Please design the hub that carries an encoder's glass disc on the end of a motor shaft. Distances run rearward from the rear bearing's inner ring, which is 12 mm in bore and 17.1 outside.

The shaft end is 7.995 mm, reaches 10.3 and has an M3 thread 7 deep on its axis. The hub must also clamp the inner ring. The disc is 33 x 1 mm with a 12.2 mm bore; its front face belongs at 11.8. Its tracks are centred to 0.005 mm under a camera before bonding.

The hub turns at up to 4500 rpm through a 15.5 mm eye between 0.5 and 4.3, and through a 10 mm hole in a circuit board between 14.3 and 15.9. The cover begins at 27.3.

With the board in place, a fitter must turn the hub to any angle and hold it there while it is fixed. Later, with the board taken off, the fitter must be able to pull the hub off. 20,000 a year, up to 105 °C.

Any angle on the shaft rules out a key, so one central M3 screw clamps the hub by friction. The 8 H6 bore is 10.8 mm deep, 0.5 more than the shaft end, so the screw's force goes through the 15 mm sleeve into the bearing's ring.

It is turned from 6061-T6 bar. Bore, sleeve and disc seat are cut in one chucking, so the disc runs square and true. The seat is an 18 mm flange at 11.8 mm. Its 12 mm spigot leaves the disc 0.1 mm a side to be nudged before bonding.

A 9 mm neck passes through the board with 0.5 mm to spare and ends at 20.3 mm. Two flats, 7 mm apart and 3 mm long, take a spanner behind the board. The hole in the neck has an M4 thread: the M3 screw passes through it, and a larger screw jacks the hub off. The board must come off first, as the 33 mm glass disc can't pass its 10 mm hole and would be driven against it.

CAD program (CadQuery, mm):

```python
"""Disc hub. The central screw draws its sleeve against the rear bearing's inner ring. That screw passes through an M4 thread, in which a puller screw jacks the hub off."""

import cadquery as cq

BRACKET_AT = 87
COVER_AT = 91.5
SEAM = 0.3  # chamfer on the hub's outer edges
LEAD_IN = 0.5
REAR_BEARING = (12, 28, 8)
BEARING_PROUD = 0.3  # the rear bearing stands this far out of the front of its housing
REAR_BEARING_AT = BRACKET_AT - BEARING_PROUD
COVER_SPIGOT_L = 2.5
DECK_H = 3
STUB_D = 8
SHAFT_END_AT = 105
CARRIER_AT = COVER_AT + COVER_SPIGOT_L + DECK_H
POST_H = 12
HUB_AT = REAR_BEARING_AT + REAR_BEARING[2]
HUB_SLEEVE_D, HUB_FLANGE_D, HUB_FLANGE_T, HUB_SPIGOT_D, HUB_SPIGOT_L, HUB_END_GAP = 15, 18, 1.5, 12, 1.6, 0.5
HUB_NECK_D, HUB_END_AT, HUB_FLATS, HUB_FLATS_L, PULLER_D = 9, 115, 7, 3, 4  # the neck stands through the board, with flats for a 7 mm spanner
DISC_T = 1
RECEIVER_T = 0.9
OPTIC_GAP = 0.6
BOARD_AT = CARRIER_AT + POST_H
DISC_AT = BOARD_AT - RECEIVER_T - OPTIC_GAP - DISC_T

HUB_L, HUB_SEAT, HUB_FLOOR = HUB_END_AT - HUB_AT, DISC_AT - HUB_AT, SHAFT_END_AT + HUB_END_GAP - HUB_AT
HUB_STEP = HUB_SEAT + HUB_SPIGOT_L
HUB_SLEEVE = [(HUB_SLEEVE_D / 2 - SEAM, 0), (HUB_SLEEVE_D / 2, SEAM), (HUB_SLEEVE_D / 2, HUB_SEAT - HUB_FLANGE_T), (HUB_FLANGE_D / 2, HUB_SEAT - HUB_FLANGE_T)]
HUB_NECK = [(HUB_SPIGOT_D / 2, HUB_STEP - SEAM), (HUB_SPIGOT_D / 2 - SEAM, HUB_STEP), (HUB_NECK_D / 2, HUB_STEP), (HUB_NECK_D / 2, HUB_L - SEAM), (HUB_NECK_D / 2 - SEAM, HUB_L)]
HUB_BORE = [(STUB_D / 2 + LEAD_IN, 0), (STUB_D / 2, LEAD_IN), (STUB_D / 2, HUB_FLOOR)]

hub = (
    cq.Workplane("XZ")
    .polyline([*HUB_SLEEVE, (HUB_FLANGE_D / 2, HUB_SEAT), (HUB_SPIGOT_D / 2, HUB_SEAT), *HUB_NECK, (0, HUB_L), (0, HUB_FLOOR), *HUB_BORE[::-1]])
    .close()
    .revolve(360, (0, 0), (0, 1))
    .faces(">Z")
    .workplane()
    .hole(PULLER_D)  # M4
)

flats = (
    cq.Workplane("XY", origin=(0, 0, HUB_L - HUB_FLATS_L))
    .rarray(HUB_FLATS + HUB_NECK_D, 1, 2, 1)
    .box(HUB_NECK_D, HUB_NECK_D, HUB_FLATS_L, centered=(True, True, False))
)

result = hub.cut(flats)
```
